One of two crossing levers in pliers for servicing MIG guns. Datum: pivot axis x = y = 0, mid thickness z = 0, nose toward +y, jaw at x < 0, handle at x > 0.

1. The mating boss, 19.5 mm diameter, turns in z −6 to 0. The levers open 40°, until each one's jaw meets the other's shank.
2. A 6.93 mm rivet is held fast here; its 90° head, 9.5 mm across, ends flush at z = 6.
3. The mating jaw meets this one at x = 0. Its cutting edge lies at z = −4.4, y 10.8 to 21.5. Beside the joint it leaves a pocket to x = 7, z above −0.5, y 5.3 to 15.7, with 4 mm floor fillets and 5 mm corners.
4. Grip 7 to 10 mm contact tips at y = 27.5 and 18 to 25 mm nozzles at y = −28.3. The nose ends at y = 80; with its mate it must enter a 10 mm nozzle mouth.
5. A stretchy sleeve covers the handle behind a slanted mouth, which runs from y = −49 on the inner side to −30.5 on the outer. It is 13.5 mm thick outside, and swells to 16 mm at the mouth.
6. Loads: 500 N at y = −80; 3,330 N on the edge at y = 12, or 500 N on the nose tip; light hammer taps.
7. 100,000 a year.

The edge load beside the pivot governs the jaw's root, and a full squeeze on the tip governs the nose. At a tooth's root 15 mm behind the tip, the nose is 4.5 mm wide and 4.7 mm thick, so it sees 500 × 15 / (4.7 × 4.5² / 6), about 470 MPa.

The lever is drop forged in C45 and tempered to 45 HRC, for toughness under taps. It then yields at about 1,200 MPa, so the nose holds. The cutting edge would soon dent on hard-drawn welding wire at 45 HRC: it must also be induction hardened, to 55 to 58 HRC, before its last grinding.

The boss keeps z 0 to 6, and the other half is milled away as a 20 mm lap. The bore is 6.90 mm, so the rivet presses in 0.03 mm tight.

The cutting wedge is 80°: a 35° bevel on the near face and a 45° relief on the far one. The relief runs 10.3 mm into a jaw 15 mm wide, leaving about 3.5 mm of steel at the face. A web from boss to jaw, with a 4 mm foot radius, braces that root.

The tip hole is a 3.5 mm radius arc with end notches, whose corners bite on larger tips. The nozzle arc has a 13 mm radius, just over the biggest nozzle's, and is toothed. The nose tapers to 3.3 by 3 mm, to enter the mouth.

The tang thins from 8.5 to 7.5 mm to leave wall for the sleeve. Barbs 0.6 mm high on both faces hold it.

CAD program (CadQuery, mm):

```python
"""Bottom lever."""

import cadquery as cq
from math import atan2, cos, degrees, radians, sin, tan

THICK, FACE_STOCK = 12, 0.4  # the faces are coined, and only ground
HALF, THROUGH = THICK / 2, 30
DRAFT, CORNER_R, EDGE_R = 5, 2.5, 2
NOSE_TIP, NOSE_ROOT, NOSE_R = (-3.3, 80), (-7.7, 36), 1
NOSE_THICK_TIP, NOSE_THICK_ROOT = 3, 8
NOSE_SLOPE = degrees(atan2((NOSE_THICK_ROOT - NOSE_THICK_TIP) / 2, NOSE_TIP[1] - NOSE_ROOT[1]))
JAW_CORNER, SHANK_CORNER = (-15, 5.5), (15.8, -5.7)
HAMMER = [(-6.5, 36.4), (-8.5, 35.3), (-21.6, 34), (-22.4, 27), (-22.2, 20.3), (JAW_CORNER[0], 18.5)]
JAW_FLANK = [(15.6, -3.5), (11.5, -1.5), (11.5, 5), (2, 13), (2, HAMMER[0][1])]  # as forged
NOZZLE_FLANK = [(JAW_CORNER[0], 3), (-11.5, 1), (-11.5, -5), (-5, -12), (0, -13), (0, -19), (5, -25), (5, -31), (3, -36), (3, -41.5)]  # as forged
TANG_INNER = [(10.2, -49), (15.6, -84), (11.6, -118)]
TANG_OUTER = [(18.3, -119.5), (23.4, -84), (19.5, -50)]  # both sides taper along the grip's bow
RAMP_FROM, RAMP_TO, RAMP_R = -41, -46, 4  # the shank thins to the tang
TANG_THICK, TAIL_THICK, TANG_END = 8.5, 7.5, TANG_OUTER[0][1] - 1
BARB_WIDTH, BARB_HIGH, BARB_LENGTH = 3.2, 0.6, 5  # on both faces of the tang: they bite into the sleeve
BARB_ANGLES = (-12, -9, 11)  # on the grip's bow, clear of the sleeve's thin middle, where a soft pad is let into it
BOSS_R, LAP_PLAY, HEAD_D = 9.75, 0.25, 9.5
LAP_WALL = BOSS_R + LAP_PLAY
NECK_R, SMALL_NECK_R = 1, 0.5  # where the shank leaves the boss on the side that a squeeze stretches, and at the other necks
GROOVE_WIDTH, GROOVE_DEPTH, GROOVE_R = 3, 0.5, 1  # round the lap's floor: it holds oil and takes the notch out of the corner
SEAT_D = 6.9
LEAD_IN = 0.3
JAW_LEAN, SHANK_LEAN = 20, 12  # of the shoulders, which meet at full opening
JAW_GAP, RUN_OUT, NECK_GAP = 0.25, 0.4, 0.1  # each jaw stands back behind the teeth, ahead of the edge and behind it
CLOSING_STOCK = 0.1  # on edge and teeth, which are ground in one plane and shut together
TOOTH_GAP = 0.6  # across the corners of a square
NOSE_TEETH, NOSE_PITCH = 18, 0.9
TIP_Y, TIP_R, TIP_WIDTH, TIP_NOTCH = 27.5, 3.5, 6.5, 1  # for contact tips of 7 to 10 mm, which bear on the corners of the notches
RECESS_FROM, RECESS_TO, BEVEL_WIDTH = 10, 23, 2.25
RECESS_R = 0.5  # in the recess's corners, for the quench
EDGE_FROM, EDGE_TO = 10.8, 21.5  # begins clear of the neck's radius
BEVEL_ANGLE, RELIEF_ANGLE, LAND = 35, 45, 0.15  # to the front face and to the back face: a wedge of 80 degrees
RELIEF_FROM, RELIEF_TO, RELIEF_R = 11.5, 22, 1  # leaves walls of 1.5 to the bottom lever's lap and to the tip hole
TOP_RELIEF_FROM = 9.8  # the top lever's edge runs back to its boss, and shuts on the end of that wall
WEB_ANGLE = 50  # a web leaves the bottom lever's boss here: it braces the jaw and leads the wire onto the edges
THROAT_FROM, THROAT_TO, THROAT_R, FOOT_R = 5.3, 15.7, 5, 4  # a pocket beside the lap, whose foot blends the wall into the web
EDGE_Z = HALF - BEVEL_WIDTH * tan(radians(BEVEL_ANGLE))
FLAT_X, HEEL = 1.8, [(4.6, -36), (5.4, -46)]
NOZZLE_Y, NOZZLE_R, NOZZLE_WIDTH = -28.3, 13, 15  # for gas nozzles of 18 to 25 mm
NOZZLE_TEETH, NOZZLE_FIRST, NOZZLE_ARC = 27, -37, 94
BOW_R, BOW_CROWN = 135, (19.8, -83.5)


def forged_body():
    """Head, boss, shank and tang, with the draft and the round edges of the dies."""
    high = HALF + FACE_STOCK
    outline = cq.Workplane("XY").moveTo(*TANG_OUTER[-1])
    for corner in [*JAW_FLANK, *HAMMER, *NOZZLE_FLANK, TANG_INNER[0]]:
        outline = outline.lineTo(*corner)
    outline = outline.threePointArc(*TANG_INNER[1:]).lineTo(*TANG_OUTER[0]).threePointArc(*TANG_OUTER[1:]).close()
    plan = cq.Sketch().face(outline.val()).vertices().fillet(CORNER_R)
    side = (
        cq.Sketch()
        .polygon([(NOSE_TIP[1], 0), (NOSE_TIP[1], high), (RAMP_FROM, high), (RAMP_TO, TANG_THICK / 2),
                  (TANG_END, TAIL_THICK / 2), (TANG_END, 0), (NOSE_TIP[1], 0)])
        .vertices(cq.selectors.BoxSelector((RAMP_TO - 1, 1, -1), (RAMP_FROM + 1, THICK, 1)))
        .fillet(RAMP_R)
    )
    body = (
        cq.Workplane("XY").placeSketch(plan).extrude(high + 0.5, taper=DRAFT)
        .intersect(cq.Workplane("YZ").placeSketch(side).extrude(THROUGH, both=True))
    )
    tops = body.faces().filter(lambda face: face.normalAt().z > 0.8)
    walls = body.faces().filter(lambda face: face.normalAt().z <= 0.8).edges().vals()
    rim = [edge for edge in tops.edges().vals() if any(edge.isSame(other) for other in walls)]
    return body.newObject(rim).fillet(EDGE_R).mirror("XY", union=True)


def nose_height(y):
    return NOSE_THICK_TIP / 2 + (NOSE_TIP[1] - y) * tan(radians(NOSE_SLOPE))


def tang_height(y):
    return (TANG_THICK + (TAIL_THICK - TANG_THICK) * (y - RAMP_TO) / (TANG_END - RAMP_TO)) / 2


def barbs():
    """Ramps that the sleeve slides over, with their steep ends toward the head."""
    sunk = 0.2
    return [
        cq.Workplane(at)
        .center(0, tang_height(at.origin.y) - sunk)
        .wedge(BARB_WIDTH, BARB_HIGH + sunk, BARB_LENGTH, sunk, sunk, BARB_WIDTH - sunk, 1, centered=(True, False, True))
        .mirror("XY", union=True)
        for at in map(station, BARB_ANGLES)
    ]


def forging():
    """The body with its barbs and its nose, which tapers both ways."""
    tip, inside = NOSE_TIP, JAW_FLANK[-1][0] - 0.2
    root = tuple(t + (r - t) * 1.05 for t, r in zip(NOSE_TIP, NOSE_ROOT))
    plan = (
        cq.Sketch()
        .polygon([(inside, root[1]), (inside, tip[1]), tip, root, (inside, root[1])])
        .vertices(">Y")
        .fillet(NOSE_R)
    )
    end = tip[1] + 1
    below = (
        cq.Workplane("YZ")
        .polyline([(0, 0), (end, 0), (end, nose_height(end) + FACE_STOCK), (0, nose_height(0) + FACE_STOCK)])
        .close()
        .extrude(THROUGH, both=True)
    )
    part = (
        cq.Workplane("XY").placeSketch(plan).extrude(HALF, taper=DRAFT)
        .intersect(below)
        .mirror("XY", union=True)
        .union(forged_body())
    )
    for barb in barbs():
        part = part.union(barb)
    return part


def shoulder(corner, lean, distance):
    """The point on a leaning shoulder at that distance from its corner."""
    return corner[0] + distance * cos(radians(lean)), corner[1] - distance * sin(radians(lean))


def flanks(front):
    """What is cut off the forging on the jaw's side and on the nozzle grip's side of the boss."""
    tip = NOSE_TIP[1]
    inner, outer = shoulder(SHANK_CORNER, SHANK_LEAN, -10), shoulder(SHANK_CORNER, SHANK_LEAN, 20)
    jaw = (
        cq.Sketch()
        .polygon([(CLOSING_STOCK, tip + 2), (CLOSING_STOCK, tip - (NOSE_TEETH + 1) * NOSE_PITCH), (-JAW_GAP, NOSE_ROOT[1]), (-JAW_GAP, TIP_Y),
                  (-RUN_OUT, TIP_Y), (-RUN_OUT, EDGE_TO + RUN_OUT), (CLOSING_STOCK, EDGE_TO), (CLOSING_STOCK, EDGE_FROM),
                  (-NECK_GAP, EDGE_FROM - RUN_OUT), (-NECK_GAP, 0), inner, outer, (outer[0], tip + 2), (CLOSING_STOCK, tip + 2)])
        .circle(BOSS_R, mode="s")
        .vertices(cq.selectors.NearestToPointSelector((BOSS_R, SHANK_CORNER[1], 0)))
        .fillet(NECK_R)
        .reset()
        .vertices(cq.selectors.NearestToPointSelector((0, BOSS_R, 0)))
        .fillet(SMALL_NECK_R)
        .reset()
    )
    if front < 0:  # web
        jaw = jaw.polygon([(0, 0), (BOSS_R, 0), (BOSS_R, BOSS_R), (0, BOSS_R), (0, 0)], angle=WEB_ANGLE, mode="s")
    jaw_side = (
        cq.Workplane("XY").placeSketch(jaw).extrude(THICK, both=True)
        .pushPoints([(TIP_R - TIP_WIDTH / 2, TIP_Y)]).circle(TIP_R).extrude(THICK, both=True)
        .pushPoints([(0, TIP_Y - TIP_WIDTH / 2), (0, TIP_Y + TIP_WIDTH / 2)]).polygon(4, 2 * TIP_NOTCH).extrude(THICK, both=True)
        .pushPoints([(0, tip - (k + 1) * NOSE_PITCH) for k in range(NOSE_TEETH)]).polygon(4, TOOTH_GAP).extrude(THICK, both=True)
    )

    inner, outer = shoulder(JAW_CORNER, JAW_LEAN, 10), shoulder(JAW_CORNER, JAW_LEAN, -4)
    nozzle = (
        cq.Sketch()
        .polygon([outer, (outer[0], HEEL[1][1]), HEEL[1], HEEL[0], (FLAT_X, NOZZLE_Y), (FLAT_X, 0), inner, outer])
        .circle(BOSS_R, mode="s")
        .vertices(cq.selectors.BoxSelector((-BOSS_R, -BOSS_R, -1), (BOSS_R, BOSS_R, 1)))
        .fillet(SMALL_NECK_R)
        .reset()
    )
    nozzle_side = (
        cq.Workplane("XY").placeSketch(nozzle).extrude(THICK, both=True)
        .center(NOZZLE_WIDTH / 2 - NOZZLE_R, NOZZLE_Y).circle(NOZZLE_R).extrude(THICK, both=True)
        .polarArray(NOZZLE_R, NOZZLE_FIRST, NOZZLE_ARC / NOZZLE_TEETH, NOZZLE_TEETH, fill=False)
        .polygon(4, TOOTH_GAP).extrude(THICK, both=True)
    )
    return jaw_side, nozzle_side


def slope(z, angle):
    """The plane square to one face of the cutting wedge: its x lies along the edge, and its y leaves the steel at that angle to z."""
    return cq.Plane(origin=(0, 0, z), xDir=(0, 1, 0), normal=(cos(radians(angle)), 0, -sin(radians(angle))))


def cutter_slots(front):
    """The front recess and the back relief. Both run straight down their slopes."""
    recess_from = RECESS_FROM if front > 0 else BOSS_R - 1  # on the lap's side the recess runs out into the lap
    relief_from = TOP_RELIEF_FROM if front > 0 else RELIEF_FROM
    slots = []
    for plane, start, end, radius in (
        (slope(front * EDGE_Z, 90 - front * (90 - BEVEL_ANGLE)), recess_from, RECESS_TO, RECESS_R),
        (slope(front * (EDGE_Z - LAND), 90 + front * (90 - RELIEF_ANGLE)), relief_from, RELIEF_TO, RELIEF_R),
    ):
        section = (
            cq.Sketch()
            .push([((start + end) / 2, THROUGH / 2)])
            .rect(end - start, THROUGH)
            .reset()
            .vertices()
            .fillet(radius)
        )
        slots.append(cq.Workplane(plane).placeSketch(section).extrude(THROUGH, both=True))
    return slots


def lever(front, bore, sink, throat, land_from):
    """front is 1 if the cutter's short bevel lies on the boss's face, and -1 if on the lap's side.
    throat is the x at which the pocket beside the lap ends, and land_from the y at which the edge's ground land begins."""
    root, tip = NOSE_ROOT[1], NOSE_TIP[1] + 1
    ground = (  # ground faces of head and nose
        cq.Workplane("YZ")
        .polyline([(RAMP_TO, HALF), (root, HALF), (root, nose_height(root)), (tip, nose_height(tip)), (tip, THICK), (RAMP_TO, THICK)])
        .close()
        .extrude(THROUGH, both=True)
        .mirror("XY", union=True)
    )
    part = forging().cut(ground)
    for flank in flanks(front):
        part = part.cut(flank)

    # lap for the other lever's boss, with its groove and the lead-in of the bore
    lap = cq.Workplane("XY").circle(LAP_WALL - GROOVE_R).extrude(-THICK)
    groove = (
        cq.Workplane("XY", origin=(0, 0, GROOVE_DEPTH))
        .circle(LAP_WALL)
        .circle(LAP_WALL - GROOVE_WIDTH)
        .extrude(-THICK)
        .faces(">Z")
        .edges()
        .fillet(GROOVE_R)
    )
    lead_in = cq.Solid.makeCone(bore / 2 + LEAD_IN, 0, bore / 2 + LEAD_IN)
    part = part.cut(lap).cut(groove).cut(lead_in)

    pocket = (
        cq.Workplane("XY", origin=(throat + THROUGH / 2, (THROAT_FROM + THROAT_TO) / 2, GROOVE_DEPTH))
        .rect(THROUGH, THROAT_TO - THROAT_FROM)
        .extrude(-THICK)
        .edges("|Z")
        .fillet(THROAT_R)
        .faces(">Z")
        .edges()
        .fillet(FOOT_R)
    )
    part = part.cut(pocket)
    for slot in cutter_slots(front):
        part = part.cut(slot)

    # ground land of the edge and crests of the teeth
    part = part.cut(cq.Workplane("XY", origin=(0, land_from, 0)).box(1, tip, THROUGH, centered=(False, False, True)))
    return (
        part.copyWorkplane(cq.Workplane("XY", origin=(0, 0, HALF)))
        .pushPoints([(0, 0)])
        .cskHole(bore, sink, 90)
    )


BOTTOM_LEVER = dict(front=-1, bore=SEAT_D, sink=HEAD_D, throat=-NECK_GAP, land_from=RELIEF_FROM + NECK_GAP / 2)


def station(angle):
    """The plane square to the bow: its x points outward and its y up."""
    x, y = cos(radians(angle)), sin(radians(angle))
    return cq.Plane(
        origin=(BOW_CROWN[0] - BOW_R + BOW_R * x, BOW_CROWN[1] + BOW_R * y, 0),
        xDir=(x, y, 0),
        normal=(y, -x, 0),
    )


result = lever(**BOTTOM_LEVER)
```
